Both eyepiece housings of a binocular microscope swing on this tube, and the light runs up inside it. Heights start at the head's face, which has a 17.5 mm light hole and M2 threads 17.5 mm out at 90°, 195° and 345° from right. A lens, 20 x 3.5 mm, sits at 1.5 mm. The housings, bored 28.05 mm, fill 4 to 66 mm between two 1 mm wave washers of 80 N, held by an M27 x 0.75 nut. Each carries a 17 mm square prism, reaching 8.5 mm past the axis, at 14 to 31 mm on the right and 37 to 54 mm on the left; its inner corners are ground off 1.6 mm. Each housing swings 46.5° down from level, ended by its own M3 screw, at 9.5 and 60 mm. A hand may push 10 N on an eyepiece, 139 mm up. 20,000 a year.

The prisms set the bore. Their ground corners reach 10.95 mm from the axis, so 23 mm clears them, and 28 mm outside leaves a 2.5 mm wall. Each prism gets a window 18.6 mm high, cut from just above its level position round to the underside, so that it can swing with its housing. About 220° of the ring remains beside each. The full ring's section modulus is 1170 mm³; even a quarter of it keeps a 10 N push near 10 x 126 / 290 = 4 MPa.

Two slots, 4 mm wide, take the stop screws and end the swing. The 42 mm flange is 3 mm thick, with countersunk holes, since the first washer lies on it. At 67 mm the tube steps down to the thread, and the nut seats on that shoulder, which fixes the washers' working height.

It is turned from aluminium tube, so lens seat and bearing run true; then the windows and slots are milled. Anodising hardens the surface that the housings rub on.

CAD program (OpenSCAD, mm):

```openscad
// Hinge tube. The head's face, where the brief's heights start, is at z = 41 (FACE_W); +x is right and -y is down.

$fn = 96;
eps = 0.01;

EYE_R = 38.5;
EYE_RANGE = [53, 77];
FACE_W = 41;
BACK_W = 45;
FRONT_W = 107;
FLANGE_SCREWS = [for (a = [90, 195, 345]) 17.5 * [cos(a), sin(a)]];
PRISM = 17;
PRISM_W = [55, 78];  // the first window opens towards +x, the second towards -x
STOP_W = [50.5, 101];
SWING_MOST = acos(EYE_RANGE[0] / 2 / EYE_R);

TUBE_D = 28;
TUBE_BORE = 23;
TUBE_END = FRONT_W + 4.4;
WASHER_W = 1;
FLANGE_W = BACK_W - WASHER_W;
SCREW_D = 2.2;
SCREW_SINK = 4.6;
STOP_HALF = TUBE_D / 2 * sin(SWING_MOST / 2 + asin(3 / TUBE_D));  // half the length of a stop slot

module rect(u0, u1, v0, v1, r) {
    offset(r) offset(delta = -r)
        translate([u0, v0]) square([u1 - u0, v1 - v0]);
}

// Extrudes an XZ profile from y0 to y1.
module pad_y(y0, y1) {
    translate([0, y1, 0]) rotate([90, 0, 0])
        linear_extrude(y1 - y0) children();
}

// Revolves corners (diameter, z).
module turned(profile) {
    rotate_extrude() polygon([for (p = profile) [p[0] / 2, p[1]]]);
}

// M27 x 0.75 for the hinge nut; a relay lens sits in its foot
module hinge_tube_blank() {
    turned([
        [17.5, FACE_W], [42, FACE_W], [42, FLANGE_W], [TUBE_D, FLANGE_W],
        [TUBE_D, FRONT_W + WASHER_W], [25.8, FRONT_W + WASHER_W],
        [25.8, FRONT_W + 2.2], [27, FRONT_W + 2.2],
        [27, TUBE_END], [TUBE_BORE, TUBE_END], [TUBE_BORE, BACK_W + 2],
        [20.05, BACK_W + 2], [20.05, FACE_W + 1.5], [17.5, FACE_W + 1.5]
    ]);
}

module window(w) {
    pad_y(-15, PRISM / 2 + 0.4)
        rect(-1.3, 20, w - 0.8, w + PRISM + 0.8, 1.5);
}

module stop_slot(w) {
    pad_y(-15, -8)
        rect(-STOP_HALF, STOP_HALF, w - 2, w + 2, 1.5);
}

module flange_hole() {
    sink = (SCREW_SINK - SCREW_D) / 2;
    turned([
        [0, FACE_W - eps], [SCREW_D, FACE_W - eps], [SCREW_D, FLANGE_W - sink],
        [SCREW_SINK, FLANGE_W], [SCREW_SINK, FLANGE_W + 1], [0, FLANGE_W + 1]
    ]);
}

difference() {
    hinge_tube_blank();

    // windows for the prisms, slots for the stop screws
    window(PRISM_W[0]);
    mirror([1, 0, 0]) window(PRISM_W[1]);
    for (w = STOP_W) stop_slot(w);

    for (p = FLANGE_SCREWS) translate(p) flange_hole();
}
```
